Two of these hold a plastic cover over the shoulder motor of a robotic stand, one behind the motor and one above it, so 240 are needed a year. Each stands on the machined face that the motor is flanged to, where two M8 threads lie 202 mm from the motor's axis and 110 mm apart. The cover hangs on two M6 spacers, 40 mm long, whose feet must lie 364 mm above that face, 105 mm from the axis and 80 mm apart. The motor is 190 mm square and 320 mm long, and needs air and room for its plugs. Somebody leaning on the cover may push one bracket sideways with 200 N.

The two screw patterns lie at different distances from the motor's axis, so the bracket is a Z: a foot on the machined face, an upright beside the motor, and a top flange that reaches inward toward the motor's axis. One strip of 6 mm S235, cut by laser and bent twice, does this without welding.

The upright stands 79 mm off the motor's side, and the top flange lies 38 mm beyond its end. The strip is 150 mm wide, which takes both screw pairs with steel outside them. With 200 N at the cover, 404 mm up, the foot bends by 81 N m. Across the two M8 holes that gives 81,000 / 792 = 102 MPa, less than half the yield.

The M6 threads are cut straight through the flange. The bends have an inside radius of 6 mm, equal to the thickness. Powder coating protects the steel.

CAD program (CadQuery, mm):

```python
"""Hump bracket, as it stands behind the motor. The machined face lies at y = 35 and looks along +y; the motor's axis runs along y through x = 350, z = 675."""

import cadquery as cq

A2_Z = 675
WALL = 3

CLEAR = {6: 6.6, 8: 9}  # ISO 273

HUMP_Y = (-85, 442)
DRUM_Y = (-55, 35)
BRACKET_X, BRACKET_T, BRACKET_HALF = 170, 6, 75
HUMP_BOLTS = [(BRACKET_X - 22, v) for v in (-55, 55)]
HUMP_SCREWS = [(BRACKET_X + 75, v) for v in (-40, 40)]

near = DRUM_Y[1]
end = HUMP_Y[1] - WALL - 40
outline = [
    (BRACKET_X - 40, near),
    (BRACKET_X + BRACKET_T, near),
    (BRACKET_X + BRACKET_T, end - BRACKET_T),
    (BRACKET_X + 90, end - BRACKET_T),
    (BRACKET_X + 90, end),
    (BRACKET_X, end),
    (BRACKET_X, near + BRACKET_T),
    (BRACKET_X - 40, near + BRACKET_T),
]


def corner(i):
    return cq.selectors.NearestToPointSelector((*outline[i], A2_Z))


# The bent strip, with its inner and outer bends
bracket = (
    cq.Workplane("XY", origin=(0, 0, A2_Z))
    .polyline(outline)
    .close()
    .extrude(BRACKET_HALF, both=True)
    .edges("|Z")
    .edges(corner(2) + corner(6))
    .fillet(BRACKET_T)
    .edges("|Z")
    .edges(corner(1) + corner(5))
    .fillet(2 * BRACKET_T)
)

# The through holes of the M8 bolts
clearance_holes = (
    cq.Workplane("XZ", origin=(0, near - 1, A2_Z))
    .pushPoints(HUMP_BOLTS)
    .circle(CLEAR[8] / 2)
    .extrude(-(BRACKET_T + 2))
)

# The tapped M6 holes, right through the strip
tapped_holes = (
    cq.Workplane("XZ", origin=(0, end, A2_Z))
    .pushPoints(HUMP_SCREWS)
    .circle(6 / 2)
    .extrude(10)
)

result = bracket.cut(clearance_holes).cut(tapped_holes)
```
